A latch spindle passes through a sheet-metal door. Inside the door, two disc springs press against the latch's cam to give the handle friction. This part carries the springs' force back to the door.

Measured from the door's inner face:

- Door: 18.3 mm hole, round the spindle's axis.
- Spindle: 15.95 mm diameter, turning 90° inside this part.
- Cam's near face: at 16 mm.
- Between the cam and this part: two disc springs, 1.35 mm each as pressed, and one steel shim ring, 16 × 22 × 1 mm. The discs slip on the shim.
- Force: up to 690 N, held for the cabinet's life.
- It must not scratch the door's paint or need grease, and it sits outdoors behind the door.

400 are needed a year.

The stack fixes the length: 16 − 2 × 1.35 − 1 = 12.3 mm.

A plain ring of acetal does the job. It doesn't rust, is kind to the paint and runs dry if the spindle touches it. The 16.5 mm bore leaves about 0.3 mm all round the spindle.

The outside is 30 mm, well past the door's 18.3 mm hole. That leaves about 440 mm² on the door, so 690 N presses with 1.6 MPa. Under the shim the ring from 16.5 to 22 mm has 166 mm² and sees 4.2 MPa on average, low enough for acetal under a lasting load. The discs press near the bore, so the shim has to spread their force.

It is faced, drilled and parted from rod in one clamping. At this volume a mould would not pay for so simple a shape.

CAD program (CadQuery, mm):

```python
"""Spacer."""

import cadquery as cq

DOOR_T = 2  # 14 gauge
STRIKE = 23  # from the door's outer face to the cabinet's front flanges, behind which the latch's rods catch
LATCH_PLAY = 0.6
M8_WASHER = 1.6
SHIM = 1
ROD_FACE = STRIKE + LATCH_PLAY
CAM_T = 4
CAM_BACK = ROD_FACE - M8_WASHER
CAM_FACE = CAM_BACK - CAM_T
DISC_H = 1.35
SPACER_D, SPACER_BORE = 30, 16.5
SPACER_L = CAM_FACE - 2 * DISC_H - SHIM - DOOR_T

result = (
    cq.Workplane("XY")
    .circle(SPACER_D / 2)
    .circle(SPACER_BORE / 2)
    .extrude(SPACER_L)
)
```
